Between a wafer dryer's steel pan and the two cabinet bearers beneath it goes a base that carries the module's 860 N and must hold a litre of leaked water. From the cabinet's centre line, its front face and the bearers' tops, the pan's underside lies at 20 mm with M5 nuts at x ±160, y 42 and 665, and screw heads, screw ends and other nuts hang up to 7 mm below it, all either within x ±149.4, y 67 to 640, or beyond x ±174; M6 bolts pass down into the bearers at x ±160, y 159 and 541; a drain box, 131 x 68 mm about x -9.5, y 356, comes through, may sit 2 mm off either way, and sheds drips from a skirt 12 mm wider all round at 19.5 mm. An 8 mm leak switch hangs at x -100, y 630 with its tip at 9 mm, the water must be let out from below between the front rail (up to y 40) and the first bearer (from y 139), and 150 are built a year.

Support and drip tray fit in the same 20 mm, so I mill both from one polypropylene plate, which has no seam to leak and does not corrode.

The plate is 340 x 655 mm. A 20 mm rim carries the pan, with the bolts down its middle; over the bearers' slotted tops the load is about 860 / 1,900 = 0.5 MPa. Inside the rim the floor is 8 mm thick.

The drain box needs a hole in that floor, so a 4 mm wall stands round it up to 17 mm. The hole clears the box by 2.5 mm, more than its 2 mm of shift, and the box's skirt drips outside the wall. Water can therefore stand 9 mm deep: 172,800 mm² x 9 = 1.55 L.

A gutter 18 mm wide and 2 mm deeper runs under the leak switch, which is wetted after about 0.2 L. The same gutter leads to a G1/4 drain thread at y 90, clear of rail and bearer. The M5 holes are countersunk below, so the base sits flat.

CAD program (OpenSCAD, mm):

```openscad
// Plinth.

$fn = 96;
eps = 0.01;

CLEAR = [[3, 3.4], [4, 4.5], [5, 5.5], [6, 6.6], [8, 9], [10, 11]];
PORT_D = 13.16;

FRAME_W = 700;
FRAME_D = FRAME_W;  // depth
UPRIGHT_X = 191;
PLINTH_W = 340;
PLINTH_H = 20;
PLINTH_Y = [25, 680];
PLINTH_RIM = 20;
PLINTH_FLOOR = 8;
PLINTH_BOLT_X = (PLINTH_W - PLINTH_RIM) / 2;
PLINTH_SCREWS = [for (side = [-1, 1], y = [42, 665]) [side * PLINTH_BOLT_X, y]];
GUSSET_BOLTS = [for (side = [-1, 1]) [side * PLINTH_BOLT_X, FRAME_D / 2 - UPRIGHT_X]];
MODULE_BOLTS = [for (side = [-1, 1]) [side * PLINTH_BOLT_X, FRAME_D / 2 + UPRIGHT_X]];
UPSTAND_W = 4;
UPSTAND_TOP = 17;
LEAK_AT = [-100, 630];
GUTTER_W = 18;
GUTTER_Y = [75, 645];
GUTTER_FLOOR = 6;
TRAY_DRAIN = [LEAK_AT[0], 90];
BOX_X = -21;
BOX_W = 108;
BOX_Y = [322, 390];
BOX_FLOAT = 2.5;
CELL_BAY = 23;

middle = (PLINTH_Y[0] + PLINTH_Y[1]) / 2;
length = PLINTH_Y[1] - PLINTH_Y[0];

module drill(d, places, depth) {
    for (at = places)
        translate([at[0], at[1], -eps])
            cylinder(d = d, h = depth + 2 * eps);
}

// Clearance holes for ISO 10642 screws.
module countersink(d, places, depth) {
    drill(lookup(d, CLEAR), places, depth);
    for (at = places)
        translate([at[0], at[1], -eps])
            cylinder(r1 = 1.12 * d + eps, r2 = d / 2, h = 0.62 * d + eps);
}

// Rounded rectangle about its centre.
module pad(at, size, radius) {
    translate(at)
        offset(r = radius)
            square([size[0] - 2 * radius, size[1] - 2 * radius], center = true);
}

// Slot along y, between its outer ends.
module slot(x, ends, width) {
    hull()
        for (y = [ends[0] + width / 2, ends[1] - width / 2])
            translate([x, y])
                circle(d = width);
}

module drain_footprint(grow = 0) {
    pad([BOX_X + CELL_BAY / 2, (BOX_Y[0] + BOX_Y[1]) / 2],
        [BOX_W + CELL_BAY + 2 * grow, BOX_Y[1] - BOX_Y[0] + 2 * grow],
        4 + grow);
}

module drain_opening(wider = 0) {
    drain_footprint(BOX_FLOAT + wider);
}

module plinth() {
    difference() {
        union() {
            difference() {
                linear_extrude(PLINTH_H)
                    pad([0, middle], [PLINTH_W, length], 4);
                // drip tray
                translate([0, 0, PLINTH_FLOOR])
                    linear_extrude(PLINTH_H)
                        pad([0, middle], [PLINTH_W - 2 * PLINTH_RIM, length - 2 * PLINTH_RIM], 10);
            }
            linear_extrude(UPSTAND_TOP)
                drain_opening(UPSTAND_W);
        }
        translate([0, 0, -eps])
            linear_extrude(PLINTH_H + 2 * eps)
                drain_opening();
        translate([0, 0, GUTTER_FLOOR])
            linear_extrude(PLINTH_H)
                slot(TRAY_DRAIN[0], GUTTER_Y, GUTTER_W);
        drill(PORT_D, [TRAY_DRAIN], GUTTER_FLOOR);
        drill(lookup(6, CLEAR), concat(GUSSET_BOLTS, MODULE_BOLTS), PLINTH_H);
        countersink(5, PLINTH_SCREWS, PLINTH_H);
    }
}

plinth();
```
